- Spinning disc that breaks spray liquid into droplets under a crop-spraying drone.
- Datum: the disc's underside, z = 0, on the motor shaft's axis, up toward the motor.
- Shaft: 5 mm with two flats 4 mm apart. Its 7 mm shoulder sits at z = 5; an M5 nut clamps from below at z = 0.
- Feed spout: centred at radius 10.5, 9.7 mm outside, ending at z = 6.
- Feed body: 44 mm across, its underside at z = 9.
- Flow up to 8 l/min; speed up to 15,000 rpm at low flow; peak torque 0.25 N m.
- Droplet size must follow speed.
- Pesticides, fertiliser and grit; it is rinsed daily.
- 40,000 a year.

Droplets leave from the rim, so rim speed and a regular edge matter most. A 70 mm disc runs at 55 m/s at 15,000 rpm. Its rim has 36 teeth, 2 mm deep, each a separate place for liquid to let go.

Liquid lands near the hub, at radius 10.5. On its way out it meets 18 radial pins between radius 25 and 29, a first stage that brings it up to speed and divides it. They are 3 mm high and stand outside the feed body.

The hub is 9.6 mm across, so it stays clear of the falling liquid. It brings the height to 5 mm, which fills the space between shoulder and nut. Two flats in the bore, 4.1 mm apart, take the torque.

Acetal moulds accurately and absorbs little water, which helps the balance. Everything stands on one side of a 2 mm plate, so a plain two-part mould makes it.

The part in CadQuery (millimetres):

```python
"""Atomizer disc. A toothed rim, and a ring of pins inside it as the first stage. The shaft's two flats drive it."""

from math import cos, radians, sin
import cadquery as cq

DISC_D = 70


def polar(r, angle):
    return r * cos(radians(angle)), r * sin(radians(angle))


rim = (
    cq.Workplane("XY")
    .polyline([polar(DISC_D / 2 - 2 * (k % 4 > 1), 2.5 * k) for k in range(144)])
    .close()
    .extrude(2)
)
boss = cq.Workplane("XY", origin=(0, 0, 2)).circle(9.6 / 2).extrude(3)
pins = (
    cq.Workplane("XY", origin=(0, 0, 2))
    .polarArray(27, 0, 360, 18)
    .rect(4, 1.4)
    .extrude(3)
)
bore = (
    cq.Workplane("XY")
    .circle(2.55)
    .extrude(5)
    .intersect(cq.Workplane("XY").rect(6, 4.1).extrude(5))
)

result = rim.union(boss).union(pins).cut(bore)
```
